This is the top of a toy controller, 200,000 a year, with a 1 mm thick quadcopter board clipped above it. Datum: centre of the seam plane, front −y.

Below: base lip 71.3 mm across, 1.5 high; bowl mouth 75.2, groove 0.38 deep at z 0.75; circuit board top at z −3, with 2 mm screws at (±11, −23), (±9, 24), (0, 24), (0, −8) and 1.6 mm holes at (±25, −10).

Controls: stick pivots (±19.8, 7.8, 3.5), stems 6.6 square, stopped at 25°, with domes of radius 11.7 round the pivots and 11 mm thumb pads whose tops are 23 mm from them; knobs 4.6 × 4, sliding 2 mm in x at (0, −30), in y at (0, −19.5); rockers 11 × 3.1, lengthwise in y at (−19.5, −18.5), in x at (19.5, −15.8), pivots at z 2.8; 3 mm lamp (0, 0); buzzer (0, 11).

Aircraft: underside centre (0, 8.1, 16.8), nose 8° down; arm windows end 5 mm inside motors at (±17, ±19.5).

Loads: 110 N down; 30 N sideways on holders, and on the thumb pads 22 mm from the pivots.

One ABS moulding with a 1.5 mm wall carries the circuit board and the aircraft. Round mounds lift the edges of two 17 mm wells to z = 14, where they stop the stems at 25 degrees.

Six 4 mm bosses with 1.6 mm pilots stand on the circuit board. Two pins reach 3.4 mm past its top face, so they find the board before the knobs and lamp reach their windows. Three nubs on the belt snap into the bowl.

Each arm rests on a shoulder while a finger hooks 0.3 mm over the end of its window. The rear fingers catch the board 14.5 mm up, so 30 N there gives 435 N·mm at the root, and a brace ties each one to its shoulder. The front fingers are free and 1.3 mm thick, so that they spring and release the nose. Alone they would miss the 30 N: it acts 10.1 mm up, and 302 N·mm on a root of 1.3 × 3.9 mm would give about 275 MPa, where ABS yields near 45, so a finger would give way at about 5 N. Each therefore has a fixed post 1 mm clear of it on the side away from the motor, as tall as the finger, 4 mm thick, 2.5 mm wide and tied into the end wall of the channel below the arm. The post takes a thumb that pushes toward the motor, and stops a finger that is pushed the other way, which leaves about 75 N·mm, or 42 MPa, to the finger's own root. The whole 302 N·mm gives about 36 MPa in the post's root along the arm, and 23 MPa across it, where the end wall helps. Across the arm the post is no help to the finger, and 30 N would give 92 MPa in a 3.9 mm root, so each front finger also widens evenly below the arm, on the side away from the stick, to 7 mm at the deck. That brings it down to 30 MPa, and raises the pull that frees the nose from about 5 N to 7 N. The steel between finger and post thins to 0.8 mm at the deck, so the cavity has an insert there. Blades of the core rise through the deck to form the hooks, which avoids side cores.

CAD program (CadQuery, mm):

```python
"""Deck."""

import math
import cadquery as cq

RIB_DRAFT = 0.6
ROOT_ROUND = 0.4
SIDES = (1, -1)
BOWL_H = 46
SEAM_Z = BOWL_H - 2  # deck and base meet here, and have their origin here
NUB_R, NUB_ARC, NUBS = 37.95, 12, 3  # snap nubs that hold the deck in the bowl
NUB_CREST = (0.65, 0.85)
DECK_R, BELT_R, BELT_H, DECK_H, DECK_ROUND = 37, 37.4, 1.8, 5.5, 1.2
WALL = 1.5
SKIRT_R = 35.8  # inside of the deck's wall
DECK_Z = SEAM_Z + DECK_H
STICK_X, STICK_Y = 19.8, 7.8
STICKS = [(-STICK_X, STICK_Y), (STICK_X, STICK_Y)]
MOUND_R, MOUND_H = 14.7, 8.5
WELL, WELL_ROUND = 17, 7
SLIDERS = [((0, -30), 0), ((0, -19.5), -90)]  # power and rate: centre and heading
SLIDER_WINDOW, POWER_RECESS = (7.6, 4.7), (11.5, 5.8, 0.5)
ROCKERS = [((-19.5, -18.5), 90), ((19.5, -15.8), 0)]  # pitch trim and roll trim: centre and heading
BEZEL = (14, 5.8, 0.7)
CASE_SCREWS = [(s * x, y) for s in SIDES[::-1] for x, y in ((11, -23), (9, 24))]
BOARD_SCREWS = [(0, 24), (0, -8)]
SCREW_D = 2
PILOT_D = 1.6
BOSS_D = 4
GUIDE_PINS, GUIDE_D, GUIDE_OUT = [(s * 25, -10) for s in SIDES], 1.6, 3.4  # they find the board before its knobs and lamp reach their windows
BUZZER_AT, LAMP_AT = (0, 11), (0, 0)  # under the docked aircraft
LAMP_D = 3
TX_TOP = SEAM_Z - 3
KEY = (11, 3.1)
KEY_PLAY = 0.3
TRUNNION_D = 1.6
TRUNNION_Z = SEAM_Z + 2.8
TRUNNION_LIFT = 0.1
DOCK_Y, DOCK_Z, DOCK_TILT = 8.1, DECK_Z + 11.3, 8
MOTOR_X, MOTOR_Y = 17, 19.5
QUADRANTS = [(-1, -1), (1, -1), (1, 1), (-1, 1)]
BOARD_T = 1
WINDOW_END = 5
LUG_ACROSS = (-2.2, 1.5)
LUG_T = 1.5
LUG_PROUD = 2.2
LUG_PLAY = 0.15
LUG_BEVEL = (1.5, 4)  # width and height, off the rear fingers' corners, so that pad and thumb swing past
CATCH_T, CATCH = 1.3, 0.3  # the front fingers stand free and spring: 1.8 N each to pass, 1% strain at most, about 7 N to lift the nose
POST_GAP, POST_T, POST_ACROSS = 1, 4, (-2.8, -0.3)  # behind each front finger, clear of the canopy's hook: takes a thumb's 30 N and stops the finger
FLARE, FLARE_DROP = 20, 1.3  # widens each front finger to 7 at the deck, from just below the arm, against 30 N across it
SHOULDER, SHOULDER_T, LUG_CHANNEL, LUG_DROP = (-2.7, 3.7), 1.2, (-7.5, -1.9), 2  # under the arm, between the motor's lead and the canopy's hook


def tan(degrees):
    return math.tan(math.radians(degrees))


def outline(points, plane, lift=0):
    """A wire through corners (u, v), or (u, v, radius) where they are rounded, lifted off a plane."""
    if sum(a[0] * b[1] - b[0] * a[1] for a, b in zip(points, points[1:] + points[:1])) < 0:
        points = points[::-1]
    wire = cq.Wire.makePolygon([cq.Vector(p[0], p[1], 0) for p in points], close=True)
    for u, v, radius in (p for p in points if len(p) == 3):
        corner = cq.Vector(u, v, 0)
        nearest = min(wire.Vertices(), key=lambda vertex: (vertex.Center() - corner).Length)
        wire = wire.fillet2D(radius, [nearest])
    wire = wire.moved(plane.location * cq.Location(cq.Vector(0, 0, lift)))
    return cq.Workplane(plane).newObject([wire]).toPending()


def mirrored(points):
    return [(-p[0], *p[1:]) for p in points]


def both_sides(half):
    """A symmetric outline from the corners of its right half."""
    return half + mirrored([p for p in half[::-1] if p[0]])


def rounded(width, length, radius, z):
    """A rectangle with round corners, at a height."""
    half = [(width / 2, -length / 2, radius), (width / 2, length / 2, radius)]
    return outline(both_sides(half), cq.Plane.named("XY"), z)


def turned(points, arc=360):
    """A half section (radius, height) revolved about z."""
    return outline(points, cq.Plane.named("XZ")).revolve(arc, (0, 0, 0), (0, 1, 0))


def drafted(profile, depth, draft=RIB_DRAFT):
    """Goes down from a level profile and widens by its draft."""
    top = profile.val()
    bottom = top.offset2D(depth * tan(draft), "intersection")[0].translate(cq.Vector(0, 0, -depth))
    return cq.Workplane(obj=cq.Solid.makeLoft([top, bottom]))


def below(body, plane, height=0):
    """What a body has below a height over a plane."""
    return body.cut(cq.Workplane(plane).workplane(offset=height).rect(60, 60).extrude(60))


def placed(spot, z=0):
    (x, y), heading = spot
    return cq.Location(cq.Vector(x, y, z), cq.Vector(0, 0, 1), heading)


def copies(body, places):
    """A body at each of several points or locations."""
    return cq.Workplane("XY").pushPoints(places).eachpoint(lambda place: body.val().moved(place))


DOCK = cq.Location(cq.Vector(0, DOCK_Y, DOCK_Z), cq.Vector(1, 0, 0), DOCK_TILT)
PODS = [((sx * MOTOR_X, sy * MOTOR_Y), math.degrees(math.atan2(sy, sx))) for sx, sy in QUADRANTS]
MOUND_SINK = (MOUND_R**2 - (WELL / 2) ** 2 - MOUND_H**2) / (2 * MOUND_H)
MOUND_BALL = math.hypot(MOUND_R, MOUND_SINK)


def mound(inset, bottom):
    """The spherical rise round a stick, from the height bottom upward, drawn in by inset."""
    radius, centre = MOUND_BALL - inset, DECK_H - MOUND_SINK
    foot = math.sqrt(radius**2 - (DECK_H - inset - centre) ** 2)
    half = math.asin(foot / radius) / 2
    return (
        cq.Workplane("XZ")
        .moveTo(0, bottom)
        .lineTo(foot + 0.05, bottom)
        .lineTo(foot, DECK_H - inset)
        .threePointArc((radius * math.sin(half), centre + radius * math.cos(half)), (0, centre + radius))
        .close()
        .revolve(360, (0, 0, 0), (0, 1, 0))
    )


def lug_frames(sx, sy):
    """The end of an arm's window in the deck's coordinates: on the board's underside, and upright through its upper edge. Then the sign of 'across'."""
    pod = placed(PODS[QUADRANTS.index((sx, sy))])
    arm = cq.Plane(cq.Location(cq.Vector(0, 0, -SEAM_Z)) * DOCK * pod * cq.Location(cq.Vector(-WINDOW_END, 0, 0)))
    upright = cq.Plane(arm.toWorldCoords((0, 0, BOARD_T)), cq.Vector(sx, sy, 0), cq.Vector(0, 0, 1))
    return arm, upright, sx * sy


def lug_prism(sx, sy, back, front, heights, widen=RIB_DRAFT):
    """Stands at a lug's finger between two heights; back and front are (place at the board, lean going down)."""
    _, upright, side = lug_frames(sx, sy)
    wires = []
    for z in heights:
        depth = upright.origin.z - z
        along = [at + depth * tan(lean) for at, lean in (back, front)]
        near, far = (side * (v + s * depth * tan(widen)) for v, s in zip(LUG_ACROSS, (-1, 1)))
        wires.append(outline([(along[0], near), (along[1], near), (along[1], far), (along[0], far)], upright, -depth).val())
    return cq.Workplane(obj=cq.Solid.makeLoft(wires))


def lug_blade(sx, sy):
    """The blade of the mould that comes up through the deck to form a finger's face and the underside of its hook."""
    arm, upright, _ = lug_frames(sx, sy)
    blade = lug_prism(sx, sy, (-LUG_PLAY, -RIB_DRAFT), (CATCH + 0.5, 3), (DECK_H - WALL - 0.5, upright.origin.z + 2))
    return below(blade, arm, BOARD_T + CATCH + 0.05)


def lug_flare(sx, sy):
    """Widens a front finger below the arm, away from the stick. The cavity forms it beside the blade, so it thickens going down."""
    _, upright, side = lug_frames(sx, sy)
    wires = []
    for depth in (upright.origin.z - DECK_H + 0.5, FLARE_DROP):
        lean = depth * tan(RIB_DRAFT)
        back, front = 0.05 - LUG_PLAY - CATCH_T - lean, lean - LUG_PLAY - 0.25
        far = side * (LUG_ACROSS[1] + (depth - FLARE_DROP) * tan(FLARE))
        wires.append(outline([(back, 0), (front, 0), (front, far), (back, far)], upright, -depth).val())
    return cq.Workplane(obj=cq.Solid.makeLoft(wires))


def make_lug(sx, sy):
    """One arm rests on the shoulder of a channel, and a finger hooks over the end of its window. The rear fingers are braced, the front ones spring, each before a fixed post."""
    arm, upright, side = lug_frames(sx, sy)
    braced, foot = sy > 0, DECK_H - 0.5
    (near, far), (edge, tip), (end, reach) = LUG_ACROSS, SHOULDER, LUG_CHANNEL
    channel = [(edge - 1, far), (edge - 1, far + LUG_T), (end, far + LUG_T), (end, reach), (end + LUG_T, reach), (end + LUG_T, far)]
    brace = [(edge - SHOULDER_T, far - 0.2 - LUG_T), (-1, far - 0.2 - LUG_T), (-1, far - 0.2), (edge, far - 0.2)]
    shoulder = [(edge, tip), (edge - SHOULDER_T, tip), *(brace if braced else [(edge - SHOULDER_T, far - 0.3), (edge, far - 0.3)])]
    hook = [(-0.6, BOARD_T - 0.6), (CATCH, BOARD_T + CATCH), (CATCH, BOARD_T + CATCH + 0.1), (-0.4, LUG_PROUD), (-0.6, LUG_PROUD)]
    face = -LUG_PLAY - CATCH_T - POST_GAP
    post = [(face, POST_ACROSS[0]), (face, POST_ACROSS[1]), (face - POST_T, POST_ACROSS[1]), (face - POST_T, POST_ACROSS[0])]
    heights = (foot, upright.origin.z + 3)

    finger = (
        outline(hook, cq.Plane(arm.origin, arm.xDir, -arm.yDir))
        .extrude(3, both=True)
        .intersect(lug_prism(sx, sy, (-1, 0), (1, 0), heights))
        .union(lug_prism(sx, sy, (-LUG_PLAY - (LUG_T if braced else CATCH_T), -RIB_DRAFT), (-LUG_PLAY, -RIB_DRAFT), heights))
    )
    finger = below(finger, arm, LUG_PROUD)
    for outward, (wide, high) in (
        (cq.Vector(-1, 0, 0), (0.5, 0.5)),
        (cq.Vector(0, -side, 0), LUG_BEVEL if braced else (0.4, 0.4)),
    ):
        corner = arm.toWorldCoords((-LUG_PLAY - CATCH_T, side * near, LUG_PROUD - high))
        normal = arm.toWorldCoords(outward * high + cq.Vector(0, 0, wide)) - arm.origin
        finger = below(finger, cq.Plane(corner, None, normal))
    if not braced:
        finger = finger.union(lug_flare(sx, sy))

    def rib(shape, top, lift=0):
        profile = outline([(u, side * v) for u, v in shape], upright, lift)
        return below(drafted(profile, upright.origin.z + lift - foot), arm, top)

    lug = rib(channel, -LUG_DROP).union(rib(shoulder, 0))
    if not braced:
        lug = lug.union(rib(post, LUG_PROUD, 3))
    return lug.union(finger)


def nub(play=0):
    low, high = NUB_CREST
    return [(BELT_R - 0.2, -play), (BELT_R, -play), (NUB_R + play, low), (NUB_R + play, high + play), (BELT_R - 0.2, BELT_H - 0.1 + play)]


under, board = DECK_H - WALL, TX_TOP - SEAM_Z
rockers, sliders = [placed(spot) for spot in ROCKERS], [placed(spot) for spot in SLIDERS]

deck = turned([(0, 0), (BELT_R, 0), (BELT_R, BELT_H), (DECK_R, BELT_H + 0.3), (DECK_R - 0.1, DECK_H, DECK_ROUND), (0, DECK_H)])
for k in range(NUBS):
    deck = deck.union(turned(nub(), NUB_ARC).rotate((0, 0, 0), (0, 0, 1), k * 360 / NUBS - NUB_ARC / 2))
deck = deck.union(copies(mound(0, DECK_H - 1), STICKS))
for sx, sy in QUADRANTS:
    deck = deck.cut(lug_blade(sx, sy)).union(make_lug(sx, sy))
bezel = (
    cq.Workplane("XY", origin=(0, 0, DECK_H))
    .slot2D(*BEZEL[:2])
    .extrude(BEZEL[2], taper=35)
    .faces(">Z")
    .edges()
    .fillet(0.6)
)
deck = deck.union(copies(bezel, rockers))
deck = deck.cut(turned([(0, 0), (SKIRT_R + 0.3, 0), (SKIRT_R, 0.3), (SKIRT_R - 0.2, under, 0.5), (0, under)]))
deck = deck.cut(copies(mound(WALL, under - 0.5), STICKS))

# Screw bosses, and the cheeks that carry the rockers' trunnions.
root = BOSS_D / 2 + (under - board) * tan(RIB_DRAFT)
boss = turned([(0, board), (BOSS_D / 2, board), (root, under, ROOT_ROUND / 2), (root + 0.6, under), (root + 0.6, under + 0.2), (0, under + 0.2)])
pilot_hole = turned([(0, board), (SCREW_D / 2 + 0.1, board), (PILOT_D / 2, board + 0.4), (PILOT_D / 2 - 0.08, under + 0.3, 0.3), (0, under + 0.3)])
screws = CASE_SCREWS + BOARD_SCREWS
deck = deck.union(copies(boss, screws)).cut(copies(pilot_hole, screws))
tip = board - GUIDE_OUT
guide = turned([(0, tip), (0.3, tip), (GUIDE_D / 2 - (under - tip) * tan(RIB_DRAFT), tip + 0.8), (GUIDE_D / 2, under, ROOT_ROUND), (GUIDE_D, under), (GUIDE_D, under + 0.2), (0, under + 0.2)])
deck = deck.union(copies(guide, GUIDE_PINS))
axis, seat = TRUNNION_Z - SEAM_Z, TRUNNION_D / 2 + 0.1
cheek = outline(both_sides([(2 * seat + 0.1, axis - 1.4), (2 * seat + 0.2, under)]), cq.Plane.named("XZ")).extrude(0.5, both=True)
cheek = cheek.cut(
    outline(
        both_sides([(seat + 0.3, axis - 1.4), (seat, axis - 1), (seat, axis + seat + TRUNNION_LIFT, seat - 0.01)]),
        cq.Plane.named("XZ"),
    ).extrude(0.5, both=True)
)
cheek_y = (KEY[1] + 2 * KEY_PLAY + 1.1) / 2
deck = deck.union(copies(cheek, [rocker * cq.Location(cq.Vector(0, s * cheek_y, 0)) for rocker in rockers for s in SIDES]))

# Openings for sticks, keys, sound and lamp.
through = WALL + MOUND_H + 3
deck = deck.cut(copies(rounded(WELL, WELL, WELL_ROUND, under).extrude(through), STICKS))
key_slot = (
    cq.Workplane("XY", origin=(0, 0, under))
    .slot2D(KEY[0] + 2 * KEY_PLAY + 0.4, KEY[1] + 2 * KEY_PLAY)
    .extrude(through)
)
deck = deck.cut(copies(key_slot, rockers))
deck = deck.cut(copies(rounded(*SLIDER_WINDOW, 0.3, under).extrude(through), sliders))
deck = deck.cut(cq.Workplane("XY", origin=(*BUZZER_AT, under)).polarArray(2.4, 90, 360, 5).circle(0.6).extrude(through))
deck = deck.cut(cq.Workplane("XY", origin=(*LAMP_AT, under)).circle(LAMP_D / 2 + 0.15).extrude(through))
lead_in = rounded(*(size + 0.6 for size in SLIDER_WINDOW), 0.6, under).extrude(0.4, taper=45)  # leads the knob in
deck = deck.cut(copies(lead_in, sliders))
recess = drafted(rounded(*POWER_RECESS[:2], 0.8, DECK_H), POWER_RECESS[2], -30)
deck = deck.cut(copies(recess, sliders[:1]))

result = deck
```
